- Upright post on which a roll of stretch film stands and turns.
- Datum: the flat steel face on which the post stands. Below it lie 9.4 mm of plate with an 11 mm hole.
- The roll's cardboard core has a 76 mm bore, is 516 mm long and starts 9 mm above the datum. The roll weighs up to 20 kg.
- A plastic cone round the post's foot carries the roll and turns with it. A second cone, fixed on the post's top through a 9 mm hole, centres the core. Both are bored to suit the post.
- Operators drop a new roll on from above several times a day.
- Sideways load: 100 N from braking and film pull, 267 mm up.
- 150 a year.

The roll's weight rests on the lower cone, so the post only has to hold it upright and give that cone a smooth bearing. Bright stainless bar, 19.05 mm across, does both without plating that would wear off.

The sideways load makes 100 N x 267 mm = 27 Nm at the foot. Allowing for the threaded hole there, that is about 43 MPa.

I stop the post at 417 mm, well short of the core's top end. The upper cone then sits inside the core, and a 20 kg roll needn't be lifted over a full-length post.

The bar is only faced, chamfered and tapped: M10, 22 mm deep, at the foot for a screw from below, and M8, 20 mm deep, at the top for the cone.

CAD program (CadQuery, mm):

```python
"""Roll spindle."""

import cadquery as cq

PITCH = {3: 0.5, 4: 0.7, 5: 0.8, 6: 1, 8: 1.25, 10: 1.5, 12: 1.75}
EDGE = 0.5  # lead-in on turned ends
ROLL_SPINDLE_D = 19.05
ROLL_SPINDLE_L = 417


def tapped(m, depth):
    """Room of a blind thread, drilled two pitches deeper; it opens upwards at the origin."""
    core, floor = (m - PITCH[m]) / 2, depth + 2 * PITCH[m]
    return (
        cq.Workplane("XZ")
        .polyline([(0, 0), (0, -floor - 0.6 * core), (core, -floor), (core, -depth), (m / 2, -depth), (m / 2, 0)])
        .close()
        .revolve(360, (0, 0, 0), (0, 1, 0))
    )


result = (
    cq.Workplane("XY")
    .circle(ROLL_SPINDLE_D / 2)
    .extrude(ROLL_SPINDLE_L)
    .edges("%CIRCLE")
    .chamfer(EDGE)
    .cut(tapped(10, 22).rotate((0, 0, 0), (1, 0, 0), 180))
    .cut(tapped(8, 20).translate((0, 0, ROLL_SPINDLE_L)))
)
```
